- What it does: carries 80 A from a trip coil to the fixed contact tip of a DC breaker. When the contacts part, it must also lead the arc's upper end over a stack of splitter plates.
- Datum: centre of the tip's back face; x toward the moving contact, y up.
- Tip: 4 high, 5 wide, brazed on a vertical face at x 0.
- Coil tail: 3.1 wide, flat underside at y 5.0, from x -16.0 to -12.9; to be brazed.
- Splitter stack: from x -28.3 to -11.3, upper face of the top plate at y -2.1. The arc should find a gap there like the 1 mm between plates.
- A 1.3 mm plastic gas wall, its middle at y 1.3, separates coil and arc space and ends at x -6.2.
- Fault: 6 kA for about 10 ms.
- Yearly need: 300,000.

One copper strip, 8 x 1.5 mm, does both jobs, so no joint lies between contact and arc runner. Its 12 mm2 carry 80 A at 6.7 A/mm2.

The strip starts as a flat pad under the coil's tail, runs over the gas wall and bends down past the tip. Feeding the tip from above matters: the current comes down the leg and turns into the arc, and the field of that corner pushes the arc downward, away from the feed.

Below the tip the strip folds back at a sharp angle. The arc's foot runs round this bend and up a slope to the level stretch, which covers the whole stack 1.3 mm above its top plate.

The inner bend radius is 1.5 mm, one thickness. The straight part between the two bends is 3.9 mm long, nearly the tip's whole height. The blank is cut in a progressive die; the fold closes back under itself, so a multi-slide forms it.

CAD program (build123d, mm):

```python
"""Fixed contact.

Drawn in the breaker's frame: the brief's datum, the centre of the tip's back face, lies at x 8.3, y 32.4, z 0.
x and y point as in the brief; z runs across the strip's width.
"""

from math import copysign
from build123d import *

BAR_T, BAR_W, BAR_R = 1.5, 8, 2.25
AXIS = 44.5
COIL_WIRE = (3.1, 3.5)
COIL_R = 5.35
COIL_PITCH = 3.7
COIL_TURNS = 3
COIL_X = -11.7
PAD, PAD_END = AXIS - COIL_R - (COIL_WIRE[1] + BAR_T) / 2, (COIL_PITCH * COIL_TURNS - COIL_WIRE[0]) / 2  # the coil's tails lie flat on it
FIXED_CONTACT = [(COIL_X + PAD_END, PAD), (7.55, PAD, BAR_R), (7.55, 26.7, BAR_R), (-2.5, 32.35, BAR_R), (-20, 32.35)]  # ends as upper runner


def rounded(points):
    """A face through the points; a third number rounds that corner."""
    face = Face(Wire.make_polygon([p[:2] for p in points]))
    for x, y, radius in (p for p in points if len(p) == 3):
        face = face.fillet_2d(radius, [face.vertices().sort_by_distance((x, y))[0]])
    return face if face.normal_at().Z > 0 else -face


def band(path, thickness, past=0):
    """The edge view of a bent strip, from its middle line (x, y, and the radius of each bend)."""
    points = [Vector(p[:2]) for p in path]
    ways = [(b - a).normalized() for a, b in zip(points, points[1:])]
    points[0], points[-1] = points[0] - ways[0] * past, points[-1] + ways[-1] * past
    sides = []
    for half in (thickness / 2, -thickness / 2):
        sides.append([])
        for point, (_, _, *radius), a, b in zip(points, path, ways[:1] + ways, ways + ways[-1:]):
            corner = point + Vector(0, 0, half / (1 + a.dot(b))).cross(a + b)
            sides[-1].append((corner.X, corner.Y, *[r - copysign(1, a.cross(b).Z) * half for r in radius]))
    return rounded(sides[0] + sides[1][::-1])


def strip(path, thickness, width):
    extrude(band(path, thickness), width / 2, both=True)


with BuildPart() as contact:
    strip(FIXED_CONTACT, BAR_T, BAR_W)

result = contact.part
```
